People in a fast rescue boat hold on to this while it slams, and swimmers haul themselves in by it.

- It stands on two welded aluminium pads on the side deck, 1,210 mm apart along the boat. Their tops are 12 mm above the deck.
- The grip must lie 200 to 320 mm above the deck and suit a gloved hand.
- One person may pull sideways with 1,000 N at any point.
- No edges, and no open ends that take in water.
- It lives in salt spray and is handled every day, so a coating would soon wear through.
- We need 60 a year.

One bent tube gives a grip and two legs with no joint where hands go, and its ends are closed by the welds to the pads. I choose 40 mm tube with a 5 mm wall. It is 6061, so that it welds to the aluminium pads, and in the T4 temper, which stretches further in a bend than T6. Both bends have a 120 mm radius, three diameters. The tube stays bare.

The grip's centre is 260 mm above the deck, which leaves 240 mm under it. Its 40 mm lies within the 30 to 50 mm usual for handrails.

Pulled in the middle, each leg takes 500 N at 248 mm. With a section modulus of 4,300 mm³ that is 29 MPa at its foot. The grip itself sees 35 to 70 MPa, depending on how stiffly the legs hold its ends. Pulled beside one leg, nearly the whole load goes down that leg: 58 MPa at the weld, where the welded tube yields at about 105. The grip's 70 MPa stays under the 110 MPa at which T4 tube may yield. So the foot would bear 1.8 times the pull and the grip 1.6 times, which is what we have in hand for a slam. A 32 mm tube with a 4 mm wall would be too weak: with its section modulus of 2,200 mm³, 1,000 N beside a leg would put 113 MPa on the foot, 8% over yield, and a pull in the middle up to 138 MPa on the grip. A first rail must still be pulled in both places before the size is fixed.

CAD program (build123d, mm):

```python
"""Grab rail."""

from build123d import *

THICK = 12
GRAB_WALL = 5
GRAB_Y0 = 540
GRAB_Y1 = 1750
GRAB_H = 260
GRAB_D = 40  # with 32 x 4 tube, 1,000 N beside a leg would bend its foot


def tube_section(d, wall, plane=Plane.XY):
    with BuildSketch(plane) as section:
        Circle(d / 2)
        Circle(d / 2 - wall, mode=Mode.SUBTRACT)
    return section.sketch


GRAB_RAIL = [(0, 0, THICK), (0, 0, GRAB_H), (0, GRAB_Y1 - GRAB_Y0, GRAB_H), (0, GRAB_Y1 - GRAB_Y0, THICK)]
GRAB_R = 120
corners = GRAB_RAIL
d = GRAB_D
wall = GRAB_WALL
radius = GRAB_R

with BuildLine() as path:
    FilletPolyline(*corners, radius=radius)
with BuildPart() as tube:
    sweep(tube_section(d, wall, Plane(corners[0], z_dir=Vector(corners[1]) - Vector(corners[0]))), path=path.wire())

result = tube.part
```
